Eight LEDs in a sealed underwater lamp throw light sideways that a wide-angle camera can't use; a reflector should turn rays more than about 55° off axis forward, and also press the LED board flat on its thermal pad. The LEDs sit in two rows of four, 17.8 mm apart along the row and 23 mm between rows, centred on a cavity of 73 x 43 mm with 6 mm corners. The board's face is 7.5 mm below the window glass, and an M3 thread in the lamp body lies on the centre, 2.1 mm below that face. The space is dry, the lamp draws 19 W, and the yearly need is 80.

Each LED gets its own tapered cell, with walls leaning 30° from the axis. A ray leaving at angle θ comes off such a wall at 60° - θ, so light between 50° and 90° ends up within 30° of straight ahead. With 7 mm of depth and an opening of 16.8 x 17 mm, direct light passes out to about 50°.

The cells narrow to about 8.7 x 8.9 mm at the board. Only 1 mm of wall is left between neighbours in a row, so the openings are as large as the pitch allows.

The block is 72.6 x 42.6 x 7 mm: 0.2 mm of play round it and 0.5 mm below the glass, which it must not touch. One M3 screw in a counterbore between the rows pulls block, board and pad down together.

I mill it from 6061-T6 with a 60° cutter that forms the walls directly, then polish it. In dry air it needs no other coat.

The part in CadQuery (millimetres):

```python
"""Reflector."""

import cadquery as cq

CLEAR = {2.2: 2.5, 2.5: 2.9, 2.9: 3.2, 3: 3.4, 4: 4.5, 5: 5.5}
WINDOW = (73, 43)
WINDOW_R = 6
CELL_PITCH, CELL, CELL_R, CELL_ANGLE, REFLECTOR_T, REFLECTOR_PLAY = (17.8, 23), (16.8, 17), 5, 30, 7, 0.2
SIDES = (1, -1)


def window_offset(offset):
    """The lamp's window, grown by offset."""
    return (
        cq.Sketch()
        .rect(WINDOW[0] + 2 * offset, WINDOW[1] + 2 * offset)
        .vertices()
        .fillet(WINDOW_R + offset)
        .reset()
    )


CELLS = [((i - 1.5) * CELL_PITCH[0], s * CELL_PITCH[1] / 2) for s in SIDES for i in range(4)]
FACE_CBORE = (6, 3)


def make_lamp_sheet(offset, thickness, hole=0):
    """Glass, thermal pad and LED board all follow the window."""
    sheet = cq.Workplane("XY").placeSketch(window_offset(offset)).extrude(thickness)
    if hole:
        sheet = sheet.faces(">Z").workplane(origin=(0, 0, 0)).hole(hole)
    return sheet


cells = cq.Sketch().push(CELLS).rect(*CELL).reset().vertices().fillet(CELL_R).reset()

reflector = (
    make_lamp_sheet(-REFLECTOR_PLAY, REFLECTOR_T)
    .faces(">Z")
    .workplane(origin=(0, 0, 0))
    .placeSketch(cells)
    .cutBlind(-REFLECTOR_T, taper=CELL_ANGLE)
    .faces(">Z")
    .workplane(origin=(0, 0, 0))
    .cboreHole(CLEAR[3], FACE_CBORE[0], FACE_CBORE[1])
)

result = reflector
```
